- First reduction after the motor in a toy's shoe drive; it passes the motion on to a second gear.
- Axial sizes run from the inner end of the gear room. Its walls stand at -0.25 and 7.45 mm.
- It turns freely on a fixed 2 mm steel pin.
- Driven by an 8-tooth pinion, module 0.5, profile shift +0.35, with teeth from 0 to 3.2 mm, at 9.52 mm centres.
- Drives a 30-tooth wheel, module 0.5, shift -0.35, from 2.45 to 4.35 mm, also at 9.52 mm centres. That wheel turns on a 2 mm pin which passes beside this part.
- Both meshes reduce by 3.75.
- About 2,130 rpm; up to about 6 mN·m when the drive stalls.
- 400,000 a year, and it should run quietly.

Each mesh reduces by 3.75, so the part carries a 30-tooth wheel and an 8-tooth pinion. Moulding both in one piece of acetal needs no joint, and acetal runs well on steel.

The wheel is 1.9 mm thick and lies at the inner end, 0.55 mm clear of the next wheel. At 15.8 mm across it also misses the next gear's pin by about 0.6 mm. The pinion runs on to 7.2 mm, so the gear fills the room with 0.5 mm of float and needs no spacers.

Eight teeth leave little metal round the bore. A shift of +0.35 raises the root and leaves 0.5 mm over the 2.1 mm bore; without it there would be 0.33 mm. The shift also reduces undercut. At stall the tooth force is 6 / 2 = 3 N, about 13 MPa at the root with a form factor of 0.25.

The gate lies in a ring sunk 0.6 mm into the wheel's plain face, so its stub can't rub on the wall.

CAD program (CadQuery, mm):

```python
"""First gear."""

import math
import cadquery as cq

MODULE = 0.5
SHIFT = 0.35
BACKLASH = 0.04
STAGES = [(8, 30), (8, 30), (9, 32)]  # pinion and wheel, from the motor down: 50 to 1
SEAT_D = 2.1
GEAR_T = 1.9
GEAR_ROOM = 7.2
GATE_SINK = 0.6
GATE_RING = (2.4, 5.6)  # radii of the recess in which each wheel's gate lies


def teeth(count, shift, z=0):
    """Involute spur teeth, 20 degrees. A pinion has a tooth on +x, a wheel has a gap there."""
    pitch, pressure = MODULE * count / 2, math.radians(20)
    base, root, tip = pitch * math.cos(pressure), pitch + MODULE * (shift - 1.25), pitch + MODULE * (shift + (0.85 if shift > 0 else 1.15))
    start = max(base, root + 0.05)

    def flank(r, side, k):
        roll = math.acos(min(base / r, 1))
        half = (MODULE * (math.pi / 2 + 2 * shift * math.tan(pressure)) - BACKLASH) / (2 * pitch) + math.tan(pressure) - pressure - math.tan(roll) + roll
        angle = side * half + 2 * math.pi * (k + 0.5 * (shift < 0)) / count
        return r * math.cos(angle), r * math.sin(angle)

    outline = cq.Workplane("XY", origin=(0, 0, z))
    for k in range(count):
        rise, fall = ([flank(r, side, k) for r in (root, start, (start + tip) / 2, tip)] for side in (-1, 1))
        outline = outline.lineTo(*rise[0]) if k else outline.moveTo(*rise[0])
        outline = (
            outline.lineTo(*rise[1])
            .threePointArc(rise[2], rise[3])
            .lineTo(*fall[3])
            .threePointArc(fall[2], fall[1])
            .lineTo(*fall[0])
        )
    return outline.close()


bore = SEAT_D

wheel = teeth(STAGES[0][1], -SHIFT).extrude(GEAR_T)
pinion = teeth(STAGES[1][0], SHIFT, GEAR_T).extrude(GEAR_ROOM - GEAR_T)

wheel = wheel.union(pinion).cut(cq.Workplane("XY").circle(bore / 2).extrude(GEAR_ROOM))
wheel = (
    wheel.edges("%CIRCLE")
    .filter(lambda edge: abs(edge.radius() - bore / 2) < 0.001 and edge.IsClosed())
    .chamfer(0.2)
)

gate = cq.Workplane("XY").circle(GATE_RING[1]).circle(GATE_RING[0]).extrude(GATE_SINK)

result = wheel.cut(gate)
```
